In the front of a small camera block, a round black bezel frames the lens and closes the gap between lens and housing. Depths count inward from the block's front face, along the lens axis. The lens is 2.5 mm across and reaches from the face to 1.0 mm deep; behind it the camera's barrel is 5 mm across. The housing has a 7.3 mm hole in a wall 1.2 mm thick and is split through the lens axis, so its two halves close round the bezel from above and below. Behind the wall there is free depth down to 5.9 mm. The bezel carries no load beyond a fingertip, but it must not fall out or be pushed in far. The yearly need is 100,000.

Because the housing closes round it, the bezel can hold itself with a flange and needs neither glue nor a snap. The flange is 8.6 mm across, 0.65 mm a side more than the hole, and 1.0 mm thick. It starts 1.3 mm deep, so it has 0.1 mm of play behind the 1.2 mm wall.

The visible neck is 7.2 mm across and stands 0.05 mm proud of the face, with its edge rounded to 0.2 mm. Inside, the bore steps from 2.6 mm round the lens to 5.2 mm round the barrel. The step lies at the barrel's front, so a fingertip pressing the bezel is stopped there.

The walls come out at about 1 mm everywhere, which suits a small ABS moulding. The mould parts at the flange and the two steps of the bore open to opposite ends, so it needs no slides. Black plastic needs no paint.

The model, in build123d:

```python
"""Lens bezel."""

from functools import cache
from build123d import *

WALL = 1.0
SHELL_WALL = 1.2
BEZEL_D, BEZEL_FLANGE, BEZEL_NECK, LENS_D = 7.2, 8.6, SHELL_WALL + 0.1, 2.5
BARREL_D = 5


@cache
def make_lens_bezel():  # z = 0 is the nose block's face, z points out
    with BuildPart() as bezel:
        with BuildSketch(Plane.XZ) as section:
            Polygon((LENS_D / 2 + 0.05, 0.05), (LENS_D / 2 + 0.05, -WALL), (BARREL_D / 2 + 0.1, -WALL), (BARREL_D / 2 + 0.1, -BEZEL_NECK - WALL), (BEZEL_FLANGE / 2, -BEZEL_NECK - WALL),
                    (BEZEL_FLANGE / 2, -BEZEL_NECK), (BEZEL_D / 2, -BEZEL_NECK), (BEZEL_D / 2, 0.05), align=None)
            fillet(section.vertices().group_by(Axis.Y)[-1].sort_by(Axis.X)[-1], 0.2)
        revolve(axis=Axis.Z)
    return bezel.part


result = make_lens_bezel()
```
